Our floating camera hull sits crooked unless about 0.25 kg of ballast stands in one corner, and customers who change the payload have to level it again themselves. I'd like ballast in equal pieces, 25 a year, so that moving one piece corrects the heel by about a quarter of a degree.

The hull resists heeling with 0.11 N·m per degree. Ballast goes on M4 threads in the floor, blind and 7.1 mm deep; the next thread is 63 mm further across the hull. From the thread's centre the nearest neighbour is 15 mm away, and there is 80 mm of height under the lid. The air inside may be damp after a leak.

A quarter of a degree needs 0.25 x 0.11 = 0.0275 N·m. Over 63 mm that is 0.44 N, or about 45 g a piece. A disc 28 mm across and 10 mm thick in 316 stainless weighs 48 g, so five make 0.24 kg and one moved disc gives 0.27°.

The 14 mm radius leaves 1 mm to the nearest neighbour. Five discs stack 50 mm high, well under the lid. In aluminium the same ballast would take fifteen discs and 150 mm, which doesn't fit. Stainless also needs no coating if the hull gets damp.

Each disc is turned from bar, parted off and faced. A plain 4.5 mm hole lets one long M4 screw, 55 mm, hold the whole stack, and 0.5 mm chamfers keep the edges kind to fingers. When a disc moves, a 45 mm screw replaces the long one, which would bottom in its thread with four discs, and the moved disc needs a 16 mm screw of its own.

CAD program (build123d, mm):

```python
"""Trim weight. One disc of the stack that levels the hull; moved to the next thread, it shifts the heel by a quarter of a degree."""

from build123d import *

EDGE = 0.5  # chamfer on the outer edges, which a hand meets
WEIGHT_D = 28
WEIGHT_H = 10
M3 = 3
M4 = 4
CLEARANCE = {M3: 3.4, M4: 4.5}
UP = (Align.CENTER, Align.CENTER, Align.MIN)

with BuildPart() as weight:
    Cylinder(WEIGHT_D / 2, WEIGHT_H, align=UP)
    chamfer(weight.edges().filter_by(GeomType.CIRCLE), EDGE)
    Hole(CLEARANCE[M4] / 2)

result = weight.part
```
